The inner half of a toy robot's right thigh swings ±15° on the hip and carries the knee. From the hip axis at the robot's middle (x outward, y back, z up), it runs on a 6 mm steel shaft with its face at x 18.2, and must stop the swing on a fixed 4 mm pin at y 12. A link 4.6 mm wide and 3.6 mm thick hangs from that pin at x 24, and must move freely inside the thigh. A rocker's 6 mm ball, flattened to 3.9 mm, drives it at x 19.2, z -9; a plug needing 6.2 x 4.6 mm passes at y -7.8, z -1, and its two 0.9 mm leads must lie still during assembly. The knee's 3 mm pin is at z -51.5, in a fork from x 17.7 to 37.3, with a spring on it from x 22.2 outward that pushes 4 N on a post at y -3.5, z -32.6. The outer half meets it at x 24.3 by the hip and 27.4 by the knee, and is held by two 2.3 mm screws, in posts that end at x 28, y -4, z -17.1 and at x 29.5, y -3.5, z -32.6; a kick puts 215 N on the hip bearing and 86 N on the stop. 100,000 a year.

Everything that steers the thigh passes through its inner wall, so that wall carries the fits. It is an ABS half shell, 2 mm thick, moulded along x so that all its holes are formed without slides.

The hip collar is 9.6 mm across and 4.4 mm long. At 215 N its bore sees 215 / (6 x 4.4) = 8 MPa, and three ribs tie it to the wall. The stop is a curved slot 4.3 mm wide, whose ends meet the pin at 15°. At 86 N the 2 mm wall sees about 11 MPa.

The ball's slot is 6.1 mm wide, for little lost motion, and 7.2 mm high, because the ball rises and falls in it as the thigh swings. A pad makes the wall 3.5 mm deep there.

At the knee a collar ends at x 22.15 and keeps the spring in its place. The lower of two screw posts also takes the spring's leg. A notched rib holds the leads while the shell is closed. Side by side the two leads are only 1.8 mm wide, so in a notch of 2.1 mm they would lie loose by 0.3 mm and could lift out. The notch is therefore 0.7 mm wide, so that the leads are pressed in one over the other and each is pinched by 0.2 mm; together they take up 1.8 mm of its 2.1 mm depth.

The part in CadQuery (millimetres):

```python
"""Right thigh inner.

It is drawn as the left one and mirrored at the end, so that outward is -x in the result. z runs up from the floor, and the hip axis lies at z 142.
"""

import math
import cadquery as cq

WALL = 2.0  # head, torso and legs
DRAFT = 1.2  # degrees, on outside faces and windows
BOSS_DRAFT = 0.6  # degrees
SHUT_DRAFT = 3.5  # degrees, on the edges of notches in the shells, where the mould's halves shut on each other
SEAM = 0.08  # each rim stops this short of the split, so that the bosses meet first
SCREW_D = 2.3
PILOT_D = 1.8
POST_D = 4.6
PLAY = 0.3  # across a moulded bearing
PIN_PLAY = 0.1
SEAM_X, SEAM_LEAN = 32.8, 0.06
HIP_Z, KNEE_Z, HIP_SWING = 142, 90.5, 15
LINK_Y, LINK_X, LINK_T, LINK_W = 12, 24, 3.6, 4.6
HIP_X = 18.2
HIP_SHAFT_D = 6
HIP_BEARING_L = 4.4
HIP_COLLAR_D = 9.6
LINK_PIN_D = 4
HIP_RELIEF = [(0, 126.6, 0), (11.4, 126.6, 0), (HIP_X, 132.3, 0), (HIP_X, 170, 0), (0, 170, 0)]  # the thigh's room for the pelvis
HIP_RELIEF_LEAN = 4
ROCKER_DROP = 9
ROCKER_BALL_D = 6
TONGUE_W, TONGUE_R, KNEE_X = 19, 11.5, 27.5
TONGUE_LIP = [(-6.2, 84.7, 0), (-12, 80, 0)]  # y, z: the tongue's front wall ends along this line, clear of the motor's leads at full stride
KNEE_PIN_D = 3
SPRING_X = 25.5
SPRING_ROOM = 6.7
LEAD_HOLE, LEAD_SLOT = (-7.8, 141), (6.2, 4.6)  # passes the motor's two-way plug
LEAD_CLIP = (23.5, -11, 117)  # a notched rib holds the leads while the thigh is closed
THIGH_ROWS = [
    (89, 16.4, 17, -23.3, 17.5, 12, 10.5, 6, 6),
    (97, 16.2, 17.1, -23.2, 17.5, 12, 10.4, 6, 6),
    (105, 15.8, 16.7, -22.4, 18, 11.8, 10.2, 6, 6),
    (112.5, 15.3, 15.6, -21, 18, 11.3, 9.7, 6, 5.5),
    (117, 13.5, 15, -20, 18, 10.3, 9.1, 6, 5.5),
    (133, 12.5, 12.8, -16, 18.5, 9, 7, 5.5, 5),
    (143, 12, 11.4, -12.7, 18.5, 8.5, 5.8, 5, 4.5),
    (149, 11.6, 10.3, -9.8, 17.9, 8, 5, 4.5, 4.5),
    (153.5, 11.3, 6.5, -6, 16, 7.5, 3.5, 3.5, 3.5),
]
THIGH_SIDE = [(-30, 92.7, 0), (-9.6, 95, 1), (-6.5, 100, 5), (6, 100, 4), (9, 99.8, 2), (25, 103.5, 0), (25, 147.2, 0), (10.5, 151.3, 12), (0, 152.5, 20), (-12, 151, 0), (-30, 140, 0)]
THIGH_SCREWS = [(28, -4, 124.9), (29.5, -3.5, 109.4)]  # x, y, z of the posts' ends, which take the outer half's screws
X = cq.Vector(1, 0, 0)
Z = cq.Vector(0, 0, 1)


def tan(degrees):
    return math.tan(math.radians(degrees))


def seam_x(z):
    return SEAM_X - SEAM_LEAN * z


def front(x, z, y):
    return cq.Vector(x, y, z)


def side(y, z, x):
    return cq.Vector(x, y, z)


def leg_side(y, z, x):
    return cq.Vector(x + seam_x(z), y, z)


def leg_plan(x, y, z):
    return cq.Vector(x + seam_x(z), y, z)


def oblong(u0, u1, v0, v1, r=0):
    return [(u0, v0, r), (u1, v0, r), (u1, v1, r), (u0, v1, r)]


def mitres(points):
    """For each corner: the step that moves both its sides inward by 1, and whether it is convex."""
    flat = [cq.Vector(u, v, 0) for u, v, _ in points]
    hand = math.copysign(1, sum(a.cross(b).z for a, b in zip(flat, flat[1:] + flat[:1])))
    found = []
    for before, here, after in zip(flat[-1:] + flat[:-1], flat, flat[1:] + flat[:1]):
        a, b = (Z.cross(run.normalized()) * hand for run in (here - before, after - here))
        found.append(((a + b) * (1 / max(1 + a.dot(b), 0.3)), a.cross(b).z * hand > 0))
    return found


def shrunk(points, inset):
    """The outline moved inward; inset is one size, or one for each corner."""
    insets = inset if isinstance(inset, list) else [inset] * len(points)
    return [(u + step.x * d, v + step.y * d, r and max(r - d if convex else r + d, 0.4)) for (u, v, r), (step, convex), d in zip(points, mitres(points), insets)]


def outline(points, view, station=0):
    """A closed wire of lines with rounded corners; a curve runs through points whose radius is None."""
    spots = [view(u, v, station) for u, v, _ in points]
    corners = []
    for k, (here, (_, _, r)) in enumerate(zip(spots, points)):
        a, b = spots[k - 1] - here, spots[(k + 1) % len(spots)] - here
        if r:
            half = a.getAngle(b) / 2
            cut = min(r / math.tan(half), 0.46 * a.Length, 0.46 * b.Length)
            a, b = a.normalized(), b.normalized()
            corners.append([here + a * cut, here + (a + b).normalized() * (cut * (1 - math.sin(half)) / math.cos(half)), here + b * cut])
        else:
            corners.append([here])
    edges, run = [], [corners[0][-1]]
    for corner, (_, _, r) in zip(corners[1:] + corners[:1], points[1:] + points[:1]):
        run.append(corner[0])
        if r is not None:
            edges.append(cq.Edge.makeLine(*run) if len(run) == 2 else cq.Edge.makeSpline(run, parameters=list(range(len(run)))))
            edges += [cq.Edge.makeThreePointArc(*corner)] if r else []
            run = [corner[-1]]
    return cq.Wire.assembleEdges(edges)


def stack(points, view, levels):
    """A ruled loft of one outline through levels (station, inset)."""
    return cq.Solid.makeLoft([outline(shrunk(points, inset), view, station) for station, inset in levels], True)


def prism(points, view, start, end, draft=0):
    """An extrusion that narrows from start to end by its draft."""
    if draft:
        return stack(points, view, [(start, 0), (end, abs(end - start) * tan(draft))])
    return cq.Solid.extrudeLinear(outline(points, view, start), [], view(0, 0, end) - view(0, 0, start))


def wedge(points, view, reach, inset=0, draft=DRAFT):
    """An extrusion to both sides of a split, with draft both ways."""
    lean = inset + reach * tan(draft)
    return stack(points, view, [(-reach, lean), (0, inset), (reach, lean)])


def pillow(points, view, width, edge, inset=0, draft=2, middle=0):
    """A wedge of a given width whose two rims are rounded."""
    half, r = width / 2 - inset, max(edge - inset, 0.5)
    lean = inset + (half - r) * tan(draft)
    levels = [(half - r, lean), (half - 0.3 * r, lean + 0.3 * r), (half, lean + r)]
    return stack(points, view, [*((middle - s, d) for s, d in reversed(levels)), (middle, inset), *((middle + s, d) for s, d in levels)])


def eased(rows, step):
    """Rows at even steps, on curves that pass through the given ones and never overshoot them."""
    rates = [[(v - u) / (b[0] - a[0]) for u, v in zip(a, b)] for a, b in zip(rows, rows[1:])]
    slopes = [rates[0], *([2 * p * q / (p + q) if p * q > 0 else 0 for p, q in zip(a, b)] for a, b in zip(rates, rates[1:])), rates[-1]]
    count, found = round((rows[-1][0] - rows[0][0]) / step), []
    for i in range(count + 1):
        at = rows[0][0] + (rows[-1][0] - rows[0][0]) * i / count
        k = min(sum(row[0] <= at for row in rows) - 1, len(rows) - 2)
        h = rows[k + 1][0] - rows[k][0]
        t = (at - rows[k][0]) / h
        found.append([(1 + 2 * t) * (1 - t) ** 2 * a + t * (1 - t) ** 2 * h * p + t * t * (3 - 2 * t) * b + t * t * (t - 1) * h * q for a, b, p, q in zip(rows[k], rows[k + 1], slopes[k], slopes[k + 1])])
    return found


def body(rows, section, view, inset, step):
    """A smooth loft along z through rows, with a section at each step. With inset, the room inside a wall."""
    rows = eased(rows, step)
    shapes, wires = [section(*row[1:]) for row in rows], []
    for k, (row, points) in enumerate(zip(rows, shapes)):
        low, high = max(k - 1, 0), min(k + 1, len(rows) - 1)
        leans = [cq.Vector(b[0] - a[0], b[1] - a[1], 0).dot(way.normalized()) / (rows[high][0] - rows[low][0]) for a, b, (way, _) in zip(shapes[low], shapes[high], mitres(points))]
        wires.append(outline(shrunk(points, [inset * min(math.hypot(1, lean), 3) for lean in leans]), view, row[0]))
    return cq.Solid.makeLoft(wires)


def limb(crown, edge):
    """The section of a limb: crowned front and back, flat sides, four bevels."""

    def section(inner, outer, fore, aft, face_in, face_out, bevel, back_bevel):
        def half(way, width, face):
            return [(way * face, fore + crown * face, edge), (way * width, fore + crown * face + bevel, edge), (way * width, aft - crown * face - back_bevel, edge), (way * face, aft - crown * face, edge)]

        return [*half(1, outer, face_out), (0, aft, None), *reversed(half(-1, inner, face_in)), (0, fore, None)]

    return section


def rod(at, way, *steps):
    """A round solid through steps (station, diameter)."""
    frame = cq.Plane(at, None, way)
    out = (frame.xDir + frame.yDir * 0.6).normalized()
    profile = [(0, steps[0][0]), *((d / 2, h) for h, d in steps), (0, steps[-1][0])]
    return cq.Workplane(cq.Plane(at, out, out.cross(way))).polyline(profile).close().revolve(360, (0, 0), (0, 1)).val()


def boss(at, way, d, length=45):
    """A boss from its free end toward the wall that carries it."""
    return rod(at, way, (0, d), (length, d + 2 * length * tan(BOSS_DRAFT)))


def pilot(at, way, depth):
    return rod(at, way, (-0.5, SCREW_D + 0.7), (0.4, PILOT_D + 0.08), (depth, PILOT_D + 0.08 - 2 * depth * tan(BOSS_DRAFT)))


def rib(points, view, tip, way, length=45):
    """A rib from its free end toward the wall that carries it."""
    return stack(points, view, [(tip, 0), (tip + way * length, -length * tan(BOSS_DRAFT))])


def beyond(view, station, way):
    """All that lies on one side of a split."""
    return prism(oblong(-90, 90, -90, 320), view, station, station + way * 90)


def hollow(room, view, keep, inserts, gap=SEAM):
    """What a half shell loses: the other half, and its room less the bosses and ribs that stand in it."""
    return room.fuse(beyond(view, keep * gap, -keep)).cut(*inserts)


def hip_relief(inset=0):
    return cq.Solid.makeLoft([outline(shrunk([(x, z - abs(y) * tan(HIP_RELIEF_LEAN), r) for x, z, r in HIP_RELIEF], -inset), front, y) for y in (-30, 0, 30)], True)


def thigh_form(inset=0):
    tongue = [(-TONGUE_R, KNEE_Z - TONGUE_R, TONGUE_R), (5.5, KNEE_Z - TONGUE_R, 3), (5.5, 108, 0), (-TONGUE_R, 108, 0)]
    main = body(THIGH_ROWS, limb(0.07, 1.6), leg_plan, inset, 3.2).intersect(wedge(THIGH_SIDE, leg_side, 25, inset)).clean()
    return main.cut(hip_relief(inset)).fuse(pillow(tongue, side, TONGUE_W, 1, inset, middle=KNEE_X))


def across(points, x0, x1, z):
    """A notch in both halves of a leg, from x0 to x1, with draft away from the seam at height z."""
    x = seam_x(z)
    return stack(points, side, [(x0, (x - x0) * tan(SHUT_DRAFT)), (x, 0), (x1, (x1 - x) * tan(SHUT_DRAFT))])


def thigh_notch():
    notch = [*TONGUE_LIP, (TONGUE_LIP[1][0], 77, 0), (LINK_Y + 3.5, 77, 0), (LINK_Y + 3.5, 104.8, 1), (-13.3, 104.8, 0), (-13.3, 97.3, 0), (TONGUE_LIP[0][0], 97.3, 0)]
    return across(notch, KNEE_X - 7.2, KNEE_X + 7.2, 92)


def bearing_hole(at, way, d, length):
    """A bearing for a steel pin, with a lead-in where the pin enters."""
    d += PIN_PLAY
    return rod(at, way, (-0.3, d + 1.2), (0.3, d), (length + 1, d))


def knee_bearing(way):
    """The collar that runs on the knee's pin and keeps the spring in its place, and its hole."""
    start, end = SPRING_X + way * SPRING_ROOM / 2, KNEE_X + way * TONGUE_W / 2
    collar = boss((start, 0, KNEE_Z), X * way, KNEE_PIN_D + 3, abs(end - start) - 1)
    return collar, bearing_hole((min(start, end), 0, KNEE_Z), X, KNEE_PIN_D, abs(end - start))


def hip_openings(ball_z):
    """The link pin's curved slot, the rocker ball's slot and the hole for the leads."""
    swing, r = HIP_SWING - 0.6, (LINK_PIN_D + PLAY) / 2

    def spot(radius, angle):
        return radius * math.cos(math.radians(angle)), HIP_Z + radius * math.sin(math.radians(angle))

    return (
        cq.Workplane("YZ")
        .workplane(offset=HIP_X - 4)
        .moveTo(*spot(LINK_Y + r, -swing))
        .threePointArc(spot(LINK_Y + r, 0), spot(LINK_Y + r, swing))
        .tangentArcPoint(spot(LINK_Y - r, swing), relative=False)
        .threePointArc(spot(LINK_Y - r, 0), spot(LINK_Y - r, -swing))
        .tangentArcPoint(spot(LINK_Y + r, -swing), relative=False)
        .close()
        .moveTo(0, ball_z - 0.2)
        .slot2D(ROCKER_BALL_D + 1.2, ROCKER_BALL_D + PIN_PLAY, 90)
        .moveTo(*LEAD_HOLE)
        .slot2D(*LEAD_SLOT, 90)
        .extrude(HIP_BEARING_L + 4)
    )


def make_left_thigh_inner():
    top, ball_z, (clip_x, clip_y, clip_z) = HIP_X + HIP_BEARING_L, HIP_Z - ROCKER_DROP, LEAD_CLIP
    collar = boss((top, 0, HIP_Z), -X, HIP_COLLAR_D, HIP_BEARING_L)
    spoke = rib(oblong(-0.9, 0.9, 4, 14), side, top - 0.6, -1, 3)
    spokes = [spoke.moved(cq.Location(cq.Vector(0, 0, HIP_Z), X, turn)) for turn in (-35, 0, 35)]
    ball_pad = rib(oblong(-ROCKER_BALL_D / 2 - 2, ROCKER_BALL_D / 2 + 2, ball_z - 2.6, HIP_Z - 1.5, 1), side, top - 0.9, -1, 6)
    link_guide = rib(oblong(LINK_Y - LINK_W / 2 - 2.2, LINK_Y - LINK_W / 2 - 0.9, 119, 125), side, LINK_X + LINK_T / 2, -1)
    lead_clip = rib(oblong(clip_y - 2.8, clip_y + 2.8, clip_z - 0.6, clip_z + 0.6), side, clip_x + 1.5, -1)
    lead_clip = lead_clip.cut(prism(oblong(clip_y - 0.37, clip_y + 0.37, clip_z - 2, clip_z + 2), side, clip_x + 2, clip_x - 0.6, draft=BOSS_DRAFT))  # with its draft 0.7 wide where it pinches the leads, one over the other
    knee_collar, knee_hole = knee_bearing(-1)
    inserts = [collar, *spokes, ball_pad, link_guide, lead_clip, *(boss(at, -X, POST_D) for at in THIGH_SCREWS)]
    part = (
        cq.Workplane(obj=thigh_form())
        .cut(hollow(thigh_form(WALL), leg_side, -1, inserts), clean=False)
        .cut(thigh_notch(), clean=False)
        .union(knee_collar, clean=False)
        .cut(knee_hole, clean=False)
        .cut(bearing_hole((HIP_X, 0, HIP_Z), X, HIP_SHAFT_D, HIP_BEARING_L), clean=False)
    )
    for at, depth in zip(THIGH_SCREWS, (11.2, 15)):
        part = part.cut(pilot(at, -X, depth), clean=False)
    part = part.cut(hip_openings(ball_z), clean=False)
    return part.cut(prism(oblong(-4.4, 4.4, ball_z - 3.6, ball_z + 2, 1.5), side, HIP_X - 5, HIP_X - 0.5, draft=DRAFT), clean=False)  # room for the rocker's arm


result = make_left_thigh_inner().mirror("YZ").clean()
```
